Under a gripper's slotted arm sits the counterpart of a locking screw; tightening the screw pinches the arm. Datum: the finger's air axis at the arm's underside, x outward, z up.

- Arm: 32 mm wide, slot 19.1 mm wide, both centred on y = 0.
- M3 screw from above at x = 16; its tip reaches z = -3.
- Pull: 830 N when tightened to 0.5 N m, repeated at each change of work size.
- Room: a notch 25.6 mm wide in the part below, from x = 12.6 outward, open at the outer end, with its floor at z = -3.8. The notch has to keep the piece from turning with the screw.
- The piece slides in from the outer end, and may reach x = 25.
- Damp ware is handled nearby, so it must not rust.
- Yearly need: 800.

With only 3.8 mm of height, this small bridge has to be strong rather than thick. The screw pulls in the middle and the slot's edges carry 415 N each, about 10.3 mm away. Across the screw hole, 8.1 mm of width at 3.42 mm thickness gives a section modulus of 16 mm³, so the bending stress is about 270 MPa. A plain 235 MPa steel would yield. I estimate 500 MPa at the hole's edge, so I choose 42CrMo4, hardened and tempered to yield at 900 MPa.

A flat outline suits laser cutting. The hole is drilled and tapped before hardening, and nickel plating keeps rust off.

The block is 25 mm wide, which leaves 0.3 mm each side in the notch: enough to slide in, too little to turn. It bears on just over 2.5 mm of arm beside each edge of the slot. The screw engages six turns of thread and ends inside the block.

The model, in FreeCAD:

```python
"""Fastening block, drawn with its underside on z = 0; fitted, it lies 3.42 lower, with its top against the arm's underside."""

import FreeCAD as App
import Part
from FreeCAD import Vector

GUIDE_L = 25
LOCK_SCREW = 3
LOCK_X = 16
BLOCK_W, BLOCK_T, BLOCK_NOSE_X, BLOCK_CORNER_X, BLOCK_R = 25, 3.42, 24, 21.5, 2
BLOCK_PLAY = 0.3
NOTCH_X = GUIDE_L / 2 + 0.1


def both_sides(half):
    """The corners of an outline that is symmetric about x, from those on its +y side."""
    return [*half, *((x, -y) for x, y in half[::-1] if y)]


def block_outline():
    corners = both_sides([(BLOCK_NOSE_X, 0), (BLOCK_CORNER_X, BLOCK_W / 2), (NOTCH_X + BLOCK_PLAY, BLOCK_W / 2)])
    points = [Vector(x, y, 0) for x, y in corners]
    return Part.Face(Part.makePolygon(points + points[:1]))


block = block_outline().extrude(Vector(0, 0, BLOCK_T))
upright_edges = [e for e in block.Edges if abs(e.CenterOfMass.z - BLOCK_T / 2) < 1e-6]
block = block.makeFillet(BLOCK_R, upright_edges)
block = block.cut(Part.makeCylinder(LOCK_SCREW / 2, BLOCK_T + 2, Vector(LOCK_X, 0, -1)))

result = block
Part.show(result)
```
